A drone motor runs on two ball bearings, 12 x 21 x 5 mm, on one 12 mm shaft. A screw in the shaft's end clamps both inner rings against the rotor. Something must take that clamping force between the rings, or it would pass through the balls.

The facing sides of the inner rings are to stand 18.5 mm apart, and each ring is 14.9 mm across. The part turns with the shaft inside a wave washer of 17.6 mm bore, which must not be touched. Clamping force: up to 4 kN. It stays dry behind the bearing seals. Quantity: 1,800 a year.

The part is a short column in pure compression, so a plain tube with square ends is enough: 18.5 mm long, 15 mm outside, 12.1 mm bore.

The outside matches the inner rings, so the force goes straight into them, and leaves 1.3 mm all round to the wave washer. The bore slides on the shaft with 0.1 mm clearance; the shaft and bearings do the centring.

The wall covers 62 mm², so 4 kN gives 65 MPa. Aluminium 6061-T6 carries that at about a quarter of its yield, and is lighter and quicker to cut than steel.

It is turned from bar in a collet and parted off in one setting, then tumbled to take off the burrs. Length is the dimension to hold, since it sets the bearing spacing.

The model, in OpenSCAD:

```openscad
// Bearing sleeve. Between the inner rings, so that the retainer screw clamps solid metal and not the balls

$fn = 96;

PILOT_H = 2;
POST_H = 26.5;
BEARING = [12, 21, 5];
SPACER_D = 15;
SPACER_BORE = 12.1;
SLEEVE_SPAN = [BEARING[2] - PILOT_H, POST_H - BEARING[2]];
diameter = SPACER_D;
wall = (SPACER_D - SPACER_BORE) / 2;
length = SLEEVE_SPAN[1] - SLEEVE_SPAN[0];

linear_extrude(height = length)
    difference() {
        circle(d = diameter);
        circle(r = diameter / 2 - wall);
    }
```
